Please design the front end wall of a demolition machine's hull. Heights are above ground, widths from the centreline.

It stands on the hull floor at 226. Up to 316 it fits between the hull sides, whose inner faces are at ±180.5. Above that it closes both side bays out to the panels at ±385.2; the bays' floors have their underside at 316. Each panel's top flange has its underside at 593.2 and reaches in to ±349. A removable cover's skirt lies on the wall's outer face and takes M6 screws at ±250, height 615; the cover's underside is at 645.

Two 12 mm hoses leave on each side at ±162, height 500, through a grommet for a 32 mm hole in a 6 mm wall. An outrigger cylinder's pin ends in front of the wall at ±205, height 435, and its M12 screw must be reached from inside.

Rubble strikes this face. Thirty a year.

Most of this wall's outline follows from what it closes: 361 mm wide at the floor, 770 mm across the bays. Beyond ±340 the top edge drops to 587, which passes 6 mm under the panels' flanges. Between them it rises to 628, so that the cover's screws have metal behind them and the cover still clears it by 17 mm.

S355 plate of 6.35 mm welds to floor, hull sides and panels. It suits the grommet's groove, and gives the two M6 threads about one diameter of length, so no nuts are needed behind the wall.

The 32 mm holes take the grommets. Two 30 mm holes in line with the cylinder pins let a socket through to the M12 screws. The wall is laser cut flat and tapped; its outer edges are broken so that paint holds on them.

The model, in CadQuery:

```python
"""Front wall."""

import cadquery as cq

T5 = 4.76
T6 = 6.35
T10 = 9.53
T19 = 19.05
WIDTH = 780
HULL_OUT = 190
FLOOR_TOP = 226
SHELF_Z = 316
DECK_TOP = 606
HULL_IN = HULL_OUT - T10
DECK_Z = DECK_TOP - T19
PANEL_IN = WIDTH / 2 - T5
COVER_END_SCREW = (250, 615)
LEG_PIVOT = (270, 255)
LEG_RAM_BASE = (-65, 180)
LEG_HOSE_AT, GROMMET_HOLE = (162, 500), 32

half = [(HULL_IN, FLOOR_TOP), (HULL_IN, SHELF_Z), (PANEL_IN, SHELF_Z), (PANEL_IN, DECK_Z), (340, DECK_Z), (340, 628)]

result = (
    cq.Workplane("XY")
    .polyline(half + [(-x, y) for x, y in half[::-1]])
    .close()
    .extrude(T6)
    .edges("|Z and >Y")
    .fillet(8)
    .faces(">Z")
    .workplane(origin=(0, 0, 0))
    .pushPoints([(side * COVER_END_SCREW[0], COVER_END_SCREW[1]) for side in (-1, 1)])
    .hole(6)
    .pushPoints([(side * (LEG_PIVOT[0] + LEG_RAM_BASE[0]), LEG_PIVOT[1] + LEG_RAM_BASE[1]) for side in (-1, 1)])
    .hole(30)  # for the spanner
    .pushPoints([(side * LEG_HOSE_AT[0], LEG_HOSE_AT[1]) for side in (-1, 1)])
    .hole(GROMMET_HOLE)
)
```
